An air conduit runs along the outside of a robot's forearm. Near the wrist it must be held well above the arm, or the folding joints pinch it. This part carries the conduit's clip there.

Datum: the middle of the clamp's pads on the forearm, with X toward the wrist and Z away from the arm.

- Clamp: two 4.5 mm holes at Y = ±26 mm, for M4 screws fitted from above, with nuts behind the pads.
- Clip: its foot is 66 × 20 mm, with two M4 screws 52 mm apart. It must lie flat at Z = 60 mm, centred at X = 46 mm, with its long side 69° from X.
- The conduit's middle is 26 mm above the clip's foot. Allow a 30 N snag there in any direction.
- Light weight matters, since it moves with the arm.
- 800 yearly, in a dusty shop.

Two flat seats at different heights, 800 a year: a laser-cut strip with two bends does it, with no tooling. I use 3 mm 5052 sheet, which is light and bends well, with 4 mm inside radii.

I bend it to a Z and not a C. The top then leads away from the foot, so both foot screws can be reached straight from above.

The clip sets the size of the top. Turned to 69°, its foot covers about 42 mm along X and 69 mm across. A top 50 mm long and 70 mm wide carries all of it. The strip keeps those 70 mm over its whole length, which also stiffens the leg.

A 30 N pull acts 86 mm above the foot and 46 mm ahead of its screws, so its lever is 98 mm at worst. Through the foot's holes 61 mm of width remain, so the stress is 30 × 98 / 91.5 = 32 MPa, far below the sheet's yield. The free corners are rounded with 5 mm, so they don't catch hoses or hands.

CAD program (FreeCAD, mm):

```python
"""Conduit stand. Bent to a Z; X runs toward the wrist."""

import math

import FreeCAD as App
import Part
from FreeCAD import Vector

CLEAR = {2.5: 2.9, 3: 3.4, 4: 4.5, 5: 5.5, 6: 6.6, 8: 9}
CLIP_PITCH = 52
BRACKET_T, BRACKET_BEND, BRACKET_ROUND = 3, 4, 5
STAND_W, STAND_FOOT, STAND_H, STAND_TOP, STAND_CLIP, STAND_TURN = 70, 10, 60, 50, 25, -21


def clip_screws():
    return [Vector(-CLIP_PITCH / 2, 0, 0), Vector(CLIP_PITCH / 2, 0, 0)]


def clip_holes(place):
    depth = 2 * BRACKET_T  # to each side of the place
    return [
        Part.makeCylinder(CLEAR[4] / 2, 2 * depth, place.multVec(p) - Vector(0, 0, depth))
        for p in clip_screws()
    ]


def stand_clip():
    return App.Placement(Vector(STAND_CLIP, 0, 0), App.Rotation(Vector(0, 0, 1), 90 + STAND_TURN))


def stand_face():
    """The upper face of the stand's top, from the end of its bend."""
    return App.Placement(Vector(STAND_FOOT + 2 * BRACKET_BEND + BRACKET_T, 0, STAND_H), App.Rotation())


def line(x1, z1, x2, z2):
    return Part.LineSegment(Vector(x1, 0, z1), Vector(x2, 0, z2)).toShape()


def bend(x, z, radius, start, end):
    points = []
    for angle in (start, (start + end) / 2, end):
        a = math.radians(angle)
        points.append(Vector(x + radius * math.cos(a), 0, z + radius * math.sin(a)))
    return Part.Arc(*points).toShape()


outer = BRACKET_BEND + BRACKET_T
top_x = stand_face().Base.x
top_end = top_x + STAND_TOP
bend_z = STAND_H - outer
wall_in, wall_out = STAND_FOOT + BRACKET_BEND, STAND_FOOT + outer

# Side profile of the bent sheet, in XZ
profile = Part.Wire([
    line(-STAND_FOOT, 0, STAND_FOOT, 0),
    bend(STAND_FOOT, outer, outer, -90, 0),
    line(wall_out, outer, wall_out, bend_z),
    bend(top_x, bend_z, BRACKET_BEND, 180, 90),
    line(top_x, STAND_H - BRACKET_T, top_end, STAND_H - BRACKET_T),
    line(top_end, STAND_H - BRACKET_T, top_end, STAND_H),
    line(top_end, STAND_H, top_x, STAND_H),
    bend(top_x, bend_z, outer, 90, 180),
    line(wall_in, bend_z, wall_in, outer),
    bend(STAND_FOOT, outer, BRACKET_BEND, 0, -90),
    line(STAND_FOOT, BRACKET_T, -STAND_FOOT, BRACKET_T),
    line(-STAND_FOOT, BRACKET_T, -STAND_FOOT, 0),
])
profile.translate(Vector(0, -STAND_W / 2, 0))
stand = Part.Face(profile).extrude(Vector(0, STAND_W, 0))

# Only the corners of the foot and the top are as long as the sheet is thick
corners = [e for e in stand.Edges if abs(e.Length - BRACKET_T) < 1e-6]
stand = stand.makeFillet(BRACKET_ROUND, corners)

foot_clip = App.Placement(Vector(0, 0, 0), App.Rotation(Vector(0, 0, 1), 90))
for hole in clip_holes(foot_clip) + clip_holes(stand_face() * stand_clip()):
    stand = stand.cut(hole)

result = stand
Part.show(result)
```
